- Closes the battery bay of a small classroom robot car from below. The base plate under it has a 42 × 80 mm opening in the middle.
- Datum: plate centre, y lengthwise.
- Clamped between the base and a steel frame by M3 screws at (±17.5, ±51).
- Locates the frame by four steel tongues, 1.52 × 10 mm and 1.6 mm long, at (±24.64, ±34.7), long side along y.
- Locates two end walls by tabs 10 × 2 mm, 1.6 mm long, at (±19, ±68.5), long side along x. No tab may touch the base.
- Should cover the gearboxes above, which reach x ±46.
- Keep clear of the tyres at x ±48.5, and of corner beams that fill |x| over 36.3 where |y| is over 68.3.
- The cells hang 0.55 mm above it. Dry rooms; 400 a year.

The plate has to locate three pieces and insulate the cells, but carries almost no load. Flat ABS sheet, laser-cut, does that without a tool.

It is 2 mm thick, so the 1.6 mm tabs and tongues end 0.4 mm above the base.

The outline is two overlapping rectangles. One, 92 × 133 mm, covers the gearboxes and leaves 2.5 mm to the tyres. The other, 72 × 143 mm, reaches past the end walls and passes between the corner beams with 0.3 mm on each side. A plain 92 × 143 rectangle would hit the beams.

The wall slots are 10.4 × 2.4 mm, 0.2 mm free all round, with 1.8 mm of plate left outside them. The tongue slots get 0.4 mm all round, because the tongues sit on a folded part that varies more. The screw holes are 3.4 mm.

The model, in build123d:

```python
"""Floor."""

from build123d import *

SIDES = (-1, 1)


def corners(x, y):
    return [(i * x, j * y) for j in SIDES for i in SIDES]


AXLE_Y = 55.3
M3_CLEAR = 3.4
FLOOR_T = 2
FLOOR_WIDE = (92, 133, 2)
FLOOR_LONG = (72, 143, 7)
WALL_Y, WALL_T, BODY_W = 68.5, 2, 54.8
TAB_X, TAB_W, TAB_PLAY = 19, 10, 0.4
FRAME_T = 1.52
FRAME_W = BODY_W - 2 * WALL_T
FOOT_Y = 51
BASE_SCREWS = corners(17.5, FOOT_Y)
FLANGE_X = FRAME_W / 2 - FRAME_T
BOLT_Y = 20.6
TONGUES = corners(FLANGE_X + FRAME_T / 2, AXLE_Y - BOLT_Y)

with BuildPart() as floor:
    with BuildSketch():
        RectangleRounded(*FLOOR_WIDE)
        RectangleRounded(*FLOOR_LONG)
        with Locations(*corners(TAB_X, WALL_Y)):
            Rectangle(TAB_W + TAB_PLAY, WALL_T + TAB_PLAY, mode=Mode.SUBTRACT)
        with Locations(*TONGUES):
            Rectangle(FRAME_T + 2 * TAB_PLAY, TAB_W + 2 * TAB_PLAY, mode=Mode.SUBTRACT)
        with Locations(*BASE_SCREWS):
            Circle(M3_CLEAR / 2, mode=Mode.SUBTRACT)
    extrude(amount=FLOOR_T)

result = floor.part
```
